Needed: 300,000 a year of the palm-and-thumb grip for one steel handle of hand snips.

- The handle is a round-backed channel. From its rear end: width 10.3 mm at 102 mm, 8.2 mm at the end; depth 12.9 mm at 91, 7.7 at 54, 6 at 8.
- Five barbs stand on each cheek's edge, from 37 to 11 mm ahead of the end, 0.7 mm high, square faces forward.
- The grip is pushed on from the rear at a bench, without glue, and must not creep off in use.
- The palm presses with up to 400 N, centred about 33 mm ahead of the handle's end. The hand must not slide forward.
- Room: 106 mm forward of the handle's end; 15 mm outward and 18 mm inward from its back.
- Cost matters more than a hard shell: nothing hangs from this grip.
- Gloves, rain, oil.

Nothing pulls this grip off its handle but the hand itself, so one shot of thermoplastic elastomer does the whole job, with one simple mould.

The pocket is 0.35 mm tight on every side. With barbs 0.7 mm high, the steel bites about 1 mm into the soft wall, and the square faces resist creeping back. The pocket tapers with the handle, so the long side core draws.

Outside, the grip is up to 16.6 mm thick, round toward the palm and squarer inside. An upright horn near the front, 7.2 mm thick, stops the hand. Three notches at 18 mm pitch, 1 mm deep, give hold. The mouth is cut on a slant and ends in a rounded lip. Each flank has a shallow panel, 32 x 7.5 mm and 0.4 mm deep. The parting runs along the middle plane, and the sides lean in from it.

CAD program (FreeCAD, mm):

```python
"""Thumb grip.

The outlines are drawn with x forward, y outward to the palm and the parting at z = 0.
The origin is the snips' blade bolt, 186 mm ahead of the handle's end; the finished grip is turned 3 degrees about it.
"""

from math import radians, sin, tan

import FreeCAD as App
import Part
from FreeCAD import Vector

BACK_X = -49.1
KNEE_X = -84
KNEE_Y = 21.2
SHANK_HALF = 5.15
HANDLE_END = -186
SHANK_RISE, SHANK_TAPER, GRIP_WAY = 2, 0.6, 3  # degrees: the back, the cheeks, and the way a grip goes on
HEAD_EDGE = [(-53, 1.7, 10), (-61, 1.7, 10)]
SHANK_EDGE = [(-95, 8.7, 0), (-132, 15.2, 60), (-178, 18.5, 20), (HANDLE_END, 20.5, 0)]
GRIP_ROWS = [(-82, 4, 24.5, 8.3), (-99, 7.2, 26, 8.3), (-116, 10.4, 27.8, 8.2), (-132, 12.5, 28.6, 8), (-148, 12.6, 28.2, 7.8), (-161, 12.8, 27.6, 7.6)]
THUMB_END = [(-172, 13.1, 27.4, 7.4), (-181, 14.3, 27.4, 7.1), (-187, 16.3, 27.2, 6.6), (-190.5, 17.7, 26.7, 5.6), (-192.3, 18.7, 25.3, 3.6), (-193, 20.3, 23.3, 1.2)]
MOUTH = [(-80.5, 30), (-99.5, 0)]  # the slant cut off the open end
LIP = [(-100.8, 13, 2), (-100.8, 5.2, 1.8), (-96.7, 5, 2), (-90, 13, 2)]
THUMB_HORN = [(-117, 22, 2), (-112.3, 34.5, 2.5), (-106, 34.5, 2.5), (-107, 22, 2)]
HORN_HALF = 3.6
HORN_BLEND = 2
LIP_HALF = 5.4
NOTCH_X, NOTCH_PITCH, NOTCH_R, NOTCH_SWEEP, NOTCH_FLOORS = -131, 18, 4.3, 16, (27.6, 27.2, 26.5)
PANEL_AT, PANEL_SIZE, PANEL_ANGLE, PANEL_DEPTH = (-116.5, 17.3), (32, 7.5), -8, 0.4
THUMB_TIGHT = 0.35
END_ROOM = 0.5


def slope(angle):
    return tan(radians(angle))


def rounded(corners):
    """A closed outline of (point, radius) corners."""
    points = [point for point, _ in corners]
    edges = []
    first = last = None
    for i, (corner, radius) in enumerate(corners):
        back = (points[i - 1] - corner).normalize()
        on = (points[(i + 1) % len(points)] - corner).normalize()
        half = back.getAngle(on) / 2
        start = corner + back * (radius / tan(half))
        end = corner + on * (radius / tan(half))
        if i:
            edges.append(Part.makeLine(last, start))
        else:
            first = start
        if radius:
            middle = corner + (back + on).normalize() * (radius / sin(half) - radius)
            edges.append(Part.Arc(start, middle, end).toShape())
        last = end
    edges.append(Part.makeLine(last, first))
    return Part.Wire(edges)


def drawn_in(corners, distance):
    """The corners of a convex outline, moved inward all round."""
    points = [point for point, _ in corners]
    moved = []
    for i, (corner, radius) in enumerate(corners):
        back = (points[i - 1] - corner).normalize()
        on = (points[(i + 1) % len(points)] - corner).normalize()
        half = back.getAngle(on) / 2
        moved.append((corner + (back + on).normalize() * (distance / sin(half)), radius - distance))
    return moved


def shank(x):
    """A row of the handle inside its grip, where the back is round."""
    half = SHANK_HALF - (KNEE_X - x) * slope(SHANK_TAPER)
    return x, KNEE_Y + (KNEE_X - x) * slope(SHANK_RISE), half, half - 0.3


def channel(rows, grow, foot=-14):
    """The solid within the handle's outer skin, grown or shrunk all round."""
    sections = []
    for x, back, half, radius in rows:
        y, z, r = back + grow, half + grow, radius + grow
        sections.append(rounded([
            (Vector(x, foot, -z), 0),
            (Vector(x, y, -z), r),
            (Vector(x, y, z), r),
            (Vector(x, foot, z), 0),
        ]))
    return Part.makeLoft(sections, True, True)


def sleeve(grow):
    """The room that a handle takes in its grip, grown or shrunk all round and running on out of the mouth."""
    end = HANDLE_END - END_ROOM - max(grow, 0)
    edge = [(end if x == HANDLE_END else x, y - grow, r) for x, y, r in [HEAD_EDGE[-1][:2] + (0,), *SHANK_EDGE]]
    outline = rounded([(Vector(x, y, -7), r) for x, y, r in [*edge, (end, 30, 0), (edge[0][0], 30, 0)]])
    side = Part.Face(outline).extrude(Vector(0, 0, 14))
    return channel([shank(BACK_X), shank(HANDLE_END - 4)], grow).common(side)


def conic(start, corner, end, weight):
    """A Bezier curve drawn toward its corner by a weight."""
    curve = Part.BezierCurve()
    curve.setPoles([Vector(*p) for p in (start, corner, end)])
    curve.setWeight(2, weight)
    return curve.toShape()


def grip_loft(rows):
    """Round toward the palm, squarer inside, and leaning in from the parting."""
    sections = []
    for x, inner, outer, half in rows:
        crown, lean = inner + 0.45 * (outer - inner), half * slope(2)
        # each row starts and ends at the palm, so that the skin's own seam lies on the ridge there
        sections.append(Part.Wire([
            conic((x, outer, 0), (x, outer - lean, -half), (x, crown, -half), 0.95),
            conic((x, crown, -half), (x, inner + lean, -half), (x, inner, 0), 1.9),
            conic((x, inner, 0), (x, inner + lean, half), (x, crown, half), 1.9),
            conic((x, crown, half), (x, outer - lean, half), (x, outer, 0), 0.95),
        ]))
    return Part.makeSolid(Part.makeLoft(sections, True, False, False, 8))


def pad(corners, half, radius):
    """A drafted lump with rounded edges."""
    foot = [(Vector(x, y, 0), r) for x, y, r in corners]
    top = [(point + Vector(0, 0, half), r) for point, r in drawn_in(foot, half * slope(3))]
    lump = Part.makeLoft([rounded(foot), rounded(top)], True, True)
    top_face = max(lump.Faces, key=lambda face: face.CenterOfMass.z)
    lump = lump.makeFillet(radius, top_face.Edges)
    return lump.fuse(lump.mirror(Vector(0, 0, 0), Vector(0, 0, 1)))


def mouth():
    """All that lies beyond the slant, drafted away from the parting."""
    top, foot = (Vector(x, y, 0) for x, y in MOUTH)
    along = (top - foot).normalize()
    across = along.cross(Vector(0, 0, 1))
    draft = 10 * slope(1)
    outline = [(0, 0), (-draft, 10), (40, 10), (40, -10), (-draft, -10), (0, 0)]
    points = [foot + across * u + Vector(0, 0, z) for u, z in outline]
    return Part.Face(Part.makePolygon(points)).extrude(along * 40)


def grip_body(end, horn):
    body = grip_loft(GRIP_ROWS + end).fuse(pad(horn, HORN_HALF, 1.7))
    # the seam where the horn leaves the grip, blended on one side of the parting and mirrored
    half = body.common(Part.makeBox(130, 60, 20, Vector(-200, -10, 0)))
    box = App.BoundBox(-118, 25, -4, -105, 29, 4)
    seam = [edge for edge in half.Edges if all(box.isInside(v.Point) for v in edge.Vertexes)]
    half = half.makeFillet(HORN_BLEND, seam)
    body = half.fuse(half.mirror(Vector(0, 0, 0), Vector(0, 0, 1)))
    body = body.fuse(pad(LIP, LIP_HALF, 1.4)).cut(mouth())
    for k, y in enumerate(NOTCH_FLOORS):
        centre = Vector(NOTCH_X - k * NOTCH_PITCH, y + NOTCH_R - NOTCH_SWEEP, 0)
        body = body.cut(Part.makeTorus(NOTCH_SWEEP, NOTCH_R, centre, Vector(1, 0, 0)))
    return body


def thumb_body():
    floor = grip_loft([(x, inner, outer, half - PANEL_DEPTH) for x, inner, outer, half in GRIP_ROWS + THUMB_END])
    # a shallow one on each side
    length, width = PANEL_SIZE
    panels = Part.makeBox(length, width, 20, Vector(-length / 2, -width / 2, -10))
    panels = panels.makeFillet(1.2, [edge for edge in panels.Edges if edge.BoundBox.ZLength > 10])
    panels.rotate(Vector(0, 0, 0), Vector(0, 0, 1), PANEL_ANGLE)
    panels.translate(Vector(*PANEL_AT, 0))
    return grip_body(THUMB_END, THUMB_HORN).cut(panels.cut(floor))


# a grip's own x runs along its pocket
result = thumb_body().cut(sleeve(-THUMB_TIGHT))
result.rotate(Vector(0, 0, 0), Vector(0, 0, 1), GRIP_WAY)
Part.show(result)
```
